Job: hold down the inner end of the power supply in a 1U server. The supply weighs 1.1 kg, rests on the floor and is screwed to the rear wall at its other end, so this part sees about half its weight, 5.5 N, when the case is turned over.

Taking x from the chassis's middle, y from the ears' front face and z from the underside, the supply fills x = 112.5 to 212.5 and its inner end face is at y = 445. That face has two M3 threads at x = 135 and 190, z = 8. Its air slots start at z = 14.25 and must stay open. The floor is 1 mm thick, with its top at z = 1, and nothing may stand out below it. The floor is free for 50 mm ahead of the supply. Fitters reach the floor's underside easily, but not the inside. 4,000 a year.

With only 5.5 N to hold, a plain angle in 1 mm galvanised steel is ample. It is cut and bent in a progressive die.

The upright leg lies against the supply's end face and has two 3.2 mm holes at the supply's threads. It stops at z = 13, which is 1.25 mm below the air slots. The angle is 96 mm wide, 2 mm short of the supply at each side.

The foot points away from the supply, and its two M3 threads are collars drawn up from the sheet. The bracket can therefore be screwed to the supply on the bench. The pair is lowered into the case, and two flush screws come up through the floor from below, where the fitter can reach. One millimetre of sheet alone would give an M3 screw only two turns; the collar adds 1.1 mm of thread.

The model, in CadQuery:

```python
"""Supply bracket."""

import cadquery as cq

T = 1
BEND = 1
TAB = 15
HOLE = 3.2
SUPPLY_X = (112.5, 212.5)
SUPPLY_Y = 445

FOOT_SCREWS = [(x, SUPPLY_Y - 9) for x in (122, 203)]
BRACKET_SCREWS = [(x, 8) for x in (135, 190)]
COLLAR = {"tap": 3, "h": 1.1}

y = SUPPLY_Y - T / 2

# folded sheet
bracket = (
    cq.Workplane("YZ", origin=(SUPPLY_X[0] + 2, 0, 0))
    .moveTo(y - TAB, T)
    .lineTo(SUPPLY_Y - T - BEND, T)
    .tangentArcPoint((SUPPLY_Y, 2 * T + BEND), relative=False)
    .lineTo(SUPPLY_Y, 13)
    .lineTo(SUPPLY_Y - T, 13)
    .lineTo(SUPPLY_Y - T, 2 * T + BEND)
    .tangentArcPoint((SUPPLY_Y - T - BEND, 2 * T), relative=False)
    .lineTo(y - TAB, 2 * T)
    .close()
    .extrude(SUPPLY_X[1] - SUPPLY_X[0] - 4)
)

# screw holes in the upright
bracket = (
    bracket.copyWorkplane(cq.Workplane("XZ", origin=(0, SUPPLY_Y, 0)))
    .pushPoints(BRACKET_SCREWS)
    .circle(HOLE / 2)
    .cutBlind(T)
)

# extruded collars in the foot, to be tapped
bracket = (
    bracket.copyWorkplane(cq.Workplane("XY", origin=(0, 0, 2 * T + COLLAR["h"])))
    .pushPoints(FOOT_SCREWS)
    .circle((COLLAR["tap"] + T) / 2)
    .extrude(-COLLAR["h"])
    .pushPoints(FOOT_SCREWS)
    .hole(COLLAR["tap"])
)

result = bracket
```
